- Job: joins the ankle and knee drives of a robot's single folding leg.
- Datum: ankle axis, which is x; y to the rear, z up. Knee axis parallel, at z = 320.
- Each drive: barrel Ø104 pointing to −x; flange Ø143 from x = −5 to 26, bearing on a face at x = −5; eight M6 threads in it on Ø120, the first 22.5° from the z direction.
- Three 4.6 mm cables run side by side from barrel to barrel, at about x = −14.
- The rear cover is screwed on from behind with M4 at x = −15, z = 100 and 220. Its two bosses there, Ø11, bear on the part at y = 58.
- Free room: x = −31 to 41, and 73 mm from the centre line, less those two bosses and the cover's four screw posts: Ø9.4, along y, at x = ±35, z = 100 and 220.
- Loads: 647 N m peak at either axis; 110 N m sideways at the ankle; 50 kg above the knee.
- 100 a year, indoors.

Sideways stiffness decides this part, because every millimetre of sway here grows towards the head. Two rings hold the drives, and two rails join them. The rings are only 20 mm thick, since the flanges need the space beside them. Between the flanges the rails grow to 50 mm deep, which makes them (50/20)³ ≈ 16 times as stiff sideways as 20 mm rails of the same width.

Each ring has a 104.12 mm bore and an outside radius of 72 mm, so its wall is 19.9 mm. It is weakest 23 mm above and below the axis, where a screw hole leaves 14.9 mm on each side. If the bare ring took the whole side moment, the stress there would be 110,000 / (2 × 14.9 × 20²/6) = 55 MPa, low for 7075-T6.

A window between the 16 mm wide rails saves weight. A channel 16 mm wide and 14 mm deep leads the cables from each bore into it, with 6 mm of ring left under them. The part is milled from plate, one side after the other, with large radii at window and necks.

CAD program (OpenSCAD, mm):

```openscad
// Shank beam. Two rings, and two deep rails that keep the body from swaying sideways.

$fn = 180;
eps = 0.01;

SHANK = 320;
LEAD = 0.4;
WIDE_SLIP = 0.12;  // clearance of the leg's pilots, which are 100 across or more
PITCH = 0.7;  // M4
CLEARANCE = 6.6;  // M6

seat = 82;  // where the module bears on its link
barrel = 100;
pilot = barrel + 4;  // in the leg it is also the shoulder for the support bearing
mount_screws = [120, 6, 8];  // circle, thread, count

GROOVE = 16;  // way of the leg's cables along the motor barrel: width
LEG_FACE = 77;
BEAM_X = [LEG_FACE - seat - 20, LEG_FACE - seat];
BEAM_R = 72;
BEAM_HALF = 58;
RAIL_X = -BEAM_X[0];
RAIL_R = 73.5;  // beyond this radius round the modules, the beam is as thick to one side as to the other


// Extrudes a sketch from a to b along x (drawn in y, z).
module slab(a, b) {
    translate([a, 0, 0])
        rotate([90, 0, 90])
            linear_extrude(b - a)
                children();
}

// Places children at the ankle and, turned towards it, at the knee.
module at_modules() {
    children();
    translate([0, 0, SHANK])
        mirror([0, 0, 1])
            children();
}

module outline() {
    // the inside corners where rings and body meet are rounded
    offset(r = -40)
        offset(delta = 40) {
            circle(BEAM_R);
            translate([-BEAM_HALF, 0])
                square([2 * BEAM_HALF, SHANK]);
            translate([0, SHANK])
                circle(BEAM_R);
        }
}

module window() {
    translate([-42, 84])
        offset(r = 20)
            offset(delta = -20)
                square([84, SHANK - 168]);
}

// Room for a module between the rails.
module module_room() {
    slab(BEAM_X[1], RAIL_X + eps) {
        circle(RAIL_R);
        square([200, 96], center = true);
    }
}

// A channel in the beam's undriven face, from a module's barrel outward.
module cable_channel(length) {
    slab(BEAM_X[0] - eps, LEG_FACE - seat - 6)
        hull()
            for (z = [40, length])
                translate([0, z])
                    circle(d = GROOVE);
}

// The bore and screw holes that put a module in a link.
module in_ring() {
    d = pilot + WIDE_SLIP;
    slab(BEAM_X[0] - eps, BEAM_X[1] + eps) {
        circle(d = d);
        for (k = [0 : mount_screws[2] - 1])
            rotate((k + 0.5) * 360 / mount_screws[2])
                translate([mount_screws[0] / 2, 0])
                    circle(d = CLEARANCE);
    }
    // lead-in
    translate([BEAM_X[1] - LEAD, 0, 0])
        rotate([90, 0, 90])
            cylinder(h = LEAD + eps, r1 = d / 2, r2 = d / 2 + LEAD + eps);
}

// Threads are plain at the major diameter; under a blind one the tap drill goes three pitches further.
module tapped(m, depth) {
    translate([0, 0, -eps]) {
        cylinder(h = depth + eps, d = m);
        cylinder(h = depth + 3 * PITCH + eps, d = m - PITCH);
    }
}

module shank_cover_holes() {
    for (z = [100, SHANK - 100])
        translate([(BEAM_X[0] + BEAM_X[1]) / 2, BEAM_HALF, z])
            rotate([90, 0, 0])
                tapped(4, 10);
}


difference() {
    slab(BEAM_X[0], RAIL_X)
        outline();
    slab(BEAM_X[0] - eps, RAIL_X + eps)
        window();
    at_modules() {
        module_room();
        cable_channel(95);
        in_ring();
    }
    shank_cover_holes();
}
```
